Between a robot's shoulder motor and its turret sits this part, which centres the 23 kg motor, carries its peak torque of 58 N m and keeps the reducer's grease in; it must stay in place with its seal while the motor is off. Taking the motor's face as datum, the motor has a 114.3 mm pilot 3 mm high and four M12 screws on a 200 mm circle; the turret's pad lies 20 mm behind, with a 100 mm H7 bore 23 mm deep, matching M12 threads, and two M6 threads on a 190 mm circle midway between them. A 50 mm sleeve turns through the middle at up to 4000 rpm in a 50 × 72 × 12.5 mm lip seal, plugs in the turret limit the outside to 240 mm, and 1000 are needed a year.

Everything here is round and has to share one axis, so I turn it from continuous-cast iron bar. Iron cuts cleanly and takes the pressed seal well.

The body is a 230 mm disc, 20 mm thick, which sets the distance between motor and pad. A spigot of 99.98 mm, 10 mm long, centres it in the turret with 0.02 mm of play. On the other side a 114.3 mm recess, 4 mm deep, takes the motor's 3 mm pilot without bottoming. Below it the 72 mm seal seat is 13 mm deep and ends on a shoulder with a 62 mm hole, so the seal goes in from the motor's side and can't be pushed through.

The four M12 screws pass straight through into the turret. Two M6 screws hold the adapter when the motor is away, so its joint with the turret isn't disturbed. Their counterbores are 12 mm deep, which keeps the heads 6 mm below the face, clear of the motor's flange.

CAD program (build123d, mm):

```python
"""Shoulder adapter."""

import math
from typing import NamedTuple
from build123d import *

BORED_PLAY = 0.02
EDGE = 0.5  # lead-in on turned edges, and the break on cut edges that a hand meets
DRILLED = 12  # bores up to this size have none
BACKLASH = 0.05  # off each spur tooth. Flanks stay as cut and case-hardened, and are run in, in place of being ground
CLEAR = {3: 3.4, 4: 4.5, 5: 5.5, 6: 6.6, 8: 9, 10: 11, 12: 13.5, 16: 17.5, 20: 22}
COUNTERBORE = {5: 9.5, 6: 11, 8: 14, 10: 17.5, 12: 20, 16: 25}
TAP_DRILL = {3: 2.5, 4: 3.3, 5: 4.2, 6: 5, 8: 6.8, 10: 8.5, 12: 10.2, 16: 14, 20: 17.5, 9.728: 8.8, 16.662: 15.5}


def facing(origin, out, x=None):
    """A frame at origin whose z points along out."""
    return Plane(origin, x_dir=x or ((0, 1, 0) if abs(out[0]) == 1 else (1, 0, 0)), z_dir=out).location


def up(z):
    return Pos(0, 0, z)


def spin(angle):
    return Rot(0, 0, angle)


ALONG_X = facing((0, 0, 0), (1, 0, 0))


def polar(radius, angle):
    return radius * math.cos(math.radians(angle)), radius * math.sin(math.radians(angle))


def circle_of(pcd, count, first=0):
    return tuple(polar(pcd / 2, first + 360 * k / count) for k in range(count))


class Holes(NamedTuple):
    """Holes in a face whose z points out of the metal. thread: tapped so deep; sink: depth of the counterbore; over: metal above the face that the tools pass; edge: chamfer at the mouth."""
    face: Location
    spots: tuple
    d: float
    depth: float
    thread: float = 0
    sink_d: float = 0
    sink: float = 0
    reamed: bool = False
    over: float = 0
    edge: float = 0

    @property
    def places(self):
        """Where the heads of their screws bear."""
        return [self.face * Pos(u, v, -self.sink) for u, v in self.spots]


def cleared(face, spots, size, depth, sink=0, over=0, edge=0):
    return Holes(face, spots, CLEAR[size], depth, 0, COUNTERBORE[size] if sink or over else 0, sink, over=over, edge=edge)


def radial(z, angle, r):
    """A face on the outside of a cylinder about z."""
    return up(z) * spin(angle) * ALONG_X * up(r)


def fillets(points):
    """Each corner (x, y, radius) of an outline as the start, middle and end of its arc; a sharp corner as one point."""
    out = []
    for before, corner, after in zip([points[-1], *points[:-1]], points, [*points[1:], points[0]]):
        p = Vector(*corner[:2])
        if len(corner) < 3 or not corner[2]:
            out.append((p,))
            continue
        a, b = (Vector(*before[:2]) - p).normalized(), (Vector(*after[:2]) - p).normalized()
        half = math.acos(a.dot(b)) / 2
        leg = corner[2] / math.tan(half)
        out.append((p + a * leg, p + (a + b).normalized() * (corner[2] / math.sin(half) - corner[2]), p + b * leg))
    return out


def outline(points, at=Plane.XY):
    """A face through corners (x, y) or (x, y, radius)."""
    corners, edges = fillets(list(points)), []
    for corner, after in zip(corners, [*corners[1:], corners[0]]):
        if len(corner) == 3:
            edges.append(Edge.make_three_point_arc(*corner))
        if (corner[-1] - after[0]).length > 1e-6:
            edges.append(Edge.make_line(corner[-1], after[0]))
    return Face(Wire(edges)).moved(at.location if isinstance(at, Plane) else at)


def round_body(points, at=Location()):
    """A body of revolution through corners (radius, z) or (radius, z, fillet)."""
    return Solid.revolve(outline(points, Plane.XZ), 360, Axis.Z).moved(at)


def drill(*patterns):
    """Cuts the holes in the part that is being built. Threads stand at their major diameter."""
    for holes in patterns:
        core = TAP_DRILL[holes.d] if holes.thread else holes.d
        top, r = holes.over + 0.01, (holes.sink_d or holes.d) / 2
        rim = [(r + holes.edge + top, top), (r, -holes.edge)] if holes.edge else [(r, top)]
        mouth = [*rim, (r, -holes.sink), (holes.d / 2, -holes.sink)] if holes.sink_d else rim
        thread = [(holes.d / 2, -holes.thread), (core / 2, -holes.thread)] if holes.thread else []
        tool = round_body([(0, top), *mouth, *thread, (core / 2, -holes.depth), (0, -holes.depth - 0.3 * core)])
        add([tool.moved(holes.face * Pos(u, v)) for u, v in holes.spots], mode=Mode.SUBTRACT)


def lands(z, *steps):
    """Points (diameter, z) of a stepped profile that starts at z; each step is (diameter, the z where it ends)."""
    return [point for (d, end), start in zip(steps, [z, *(s[1] for s in steps)]) for point in ((d, start), (d, end))]


def broken(points, way):
    """The profile with a lead-in on each square edge that looks toward an end. way: 1 outside, -1 inside."""
    out = []
    for k, (d, z) in enumerate(points):
        for end, rest in ((-1, points[:k]), (1, points[k + 1:])):
            land = points[k - end] if 0 <= k - end < len(points) else None
            step = rest[-1 if end < 0 else 0] if rest else (d - 10 * way, z)
            if d > (0 if way > 0 else DRILLED) and land and land[0] == d and abs(land[1] - z) > 1.4 and step[1] == z and way * (d - step[0]) > 2.8 and all(way * (d - other) > 0.1 for other, _ in rest):
                out += [(d - 2 * way * EDGE, z), (d, z - end * EDGE)][::-end]
                break
        else:
            out.append((d, z))
    return out


class Turned(NamedTuple):
    """Outside and inside of a turned piece, both with z rising; ground: the diameters that are ground after hardening."""
    outside: list
    inside: list = None
    ground: tuple = ()

    @property
    def profiles(self):
        return broken(self.outside, 1), broken(self.inside or lands(self.outside[0][1], (0, self.outside[-1][1])), -1)

    @property
    def section(self):
        outside, inside = self.profiles
        return outline([(d / 2, z) for d, z in [*outside, *inside[::-1]]], Plane.XZ)


def half_tooth(module, count, r, thinner):
    """Half the angle that a tooth fills at radius r."""
    pressure, base = math.radians(20), module * count / 2 * math.cos(math.radians(20))
    roll = math.acos(min(base / r, 1))
    return (math.pi / 2 - thinner / module) / count + math.tan(pressure) - pressure - math.tan(roll) + roll


def gear_face(teeth):
    m, count = teeth.module, teeth.count
    root, tip = m * (count / 2 - 1.25), m * (count / 2 + 1) + 0.05
    foot = max(root, m * count / 2 * math.cos(math.radians(20)))
    radii = [foot, (foot + tip) / 2, tip]
    edges = []
    for k in range(count):
        def at(r, side, k=k):
            return Vector(*polar(r, 360 * k / count + side * math.degrees(half_tooth(m, count, r, BACKLASH))), teeth.z0)
        for side in (-1, 1):
            edges.append(Edge.make_three_point_arc(*(at(r, side) for r in radii)))
            if foot > root:
                edges.append(Edge.make_line(at(root, side), at(foot, side)))
        edges += [Edge.make_line(at(tip, -1), at(tip, 1)), Edge.make_line(at(root, 1), at(root, -1, k + 1))]
    return Face(Wire(edges))


def hob(teeth):
    """Cuts the gaps in the blank that is being built."""
    ring = Face(Wire.make_circle(teeth.tip / 2 + 2, Plane((0, 0, teeth.z0))), [gear_face(teeth).outer_wire()])
    add(Solid.extrude(ring, (0, 0, teeth.z1 - teeth.z0)), mode=Mode.SUBTRACT)


class Key(NamedTuple):
    """A parallel key, DIN 6885 A, on the +x side of a shaft, its middle at z."""
    shaft: float
    width: float
    length: float
    z: float

    @property
    def sizes(self):
        """Height, depth in the shaft, depth in the hub."""
        return {4: (4, 2.5, 1.8), 5: (5, 3, 2.3), 6: (6, 3.5, 2.8), 8: (7, 4, 3.3), 10: (8, 5, 3.3)}[self.width]

    @property
    def place(self):
        return facing((self.shaft / 2 - self.sizes[1], 0, self.z), (1, 0, 0), (0, 0, 1))


class Plug(NamedTuple):
    thread: float
    long: float


LARGE_PLUG = Plug(40, 70)


class Motor(NamedTuple):
    name: str
    square: float
    flange: float
    pilot: float
    pilot_high: float
    pcd: float
    screw: int
    stator_end: float
    brake_end: float
    length: float
    key: Key
    shaft: float
    end_thread: int
    kg: float
    plug: Plug = LARGE_PLUG
    encoder_turn: float = 50  # of its socket from the terminal box

    @property
    def spots(self):
        return circle_of(self.pcd, 4, 45)

    @property
    def bearings(self):
        """Bore, outside, and z of both faces, front and rear."""
        bore, outside, width = {35: (40, 80, 18), 24: (30, 62, 16), 19: (25, 52, 15)}[self.key.shaft]
        return (bore, outside, 6, 6 + width), (20, 47, self.stator_end - 16, self.stator_end - 2)

    @property
    def power_socket(self):
        return Pos((self.square + self.plug.thread) / 2 + 5, 0, self.stator_end - 30)

    @property
    def encoder_socket(self):
        return radial((self.brake_end + self.length) / 2, self.encoder_turn, ENCODER_D / 2 + 2)

    @property
    def keyway_end(self):
        return self.key.z - self.key.length / 2 - 1

    def socket(self, mouth):
        """Steps of a gear's bore on the shaft: a groove in which the keyway's tool runs out, and the seat."""
        return (self.key.shaft + 2 * self.key.sizes[2] + 2, self.keyway_end), (self.key.shaft, mouth)


ENCODER_D = 84
MOTOR_L = Motor("AC servomotor 200 V 3.7 kW, 23.5 N m, 28 A, 4000 rpm, with shaft seal, 24 V brake and absolute encoder", 176, 18, 114.3, 3, 200, 12, 155, 203, 233, Key(35, 10, 32, -33), 55, 8, 23)


def turned_part(shape, *holes, teeth=None):
    with BuildPart() as part:
        revolve(shape.section, Axis.Z)
        if teeth:
            hob(teeth)
        drill(*holes)
    return part.part


def adapter_holes(motor, spots, thick, small):
    return cleared(up(0), spots, motor.screw, thick), cleared(up(0), small, 6, thick, thick - 8)


SHOULDER_ADAPTER_SPOTS = circle_of(190, 2, 90)
SHOULDER_ADAPTER = Turned(lands(-30, (100 - BORED_PLAY, -20), (230, 0)), lands(-30, (62, -17), (72, -4), (MOTOR_L.pilot, 0)))
SHOULDER_ADAPTER_HOLES = adapter_holes(MOTOR_L, MOTOR_L.spots, 20, SHOULDER_ADAPTER_SPOTS)

result = turned_part(SHOULDER_ADAPTER, *SHOULDER_ADAPTER_HOLES)
```
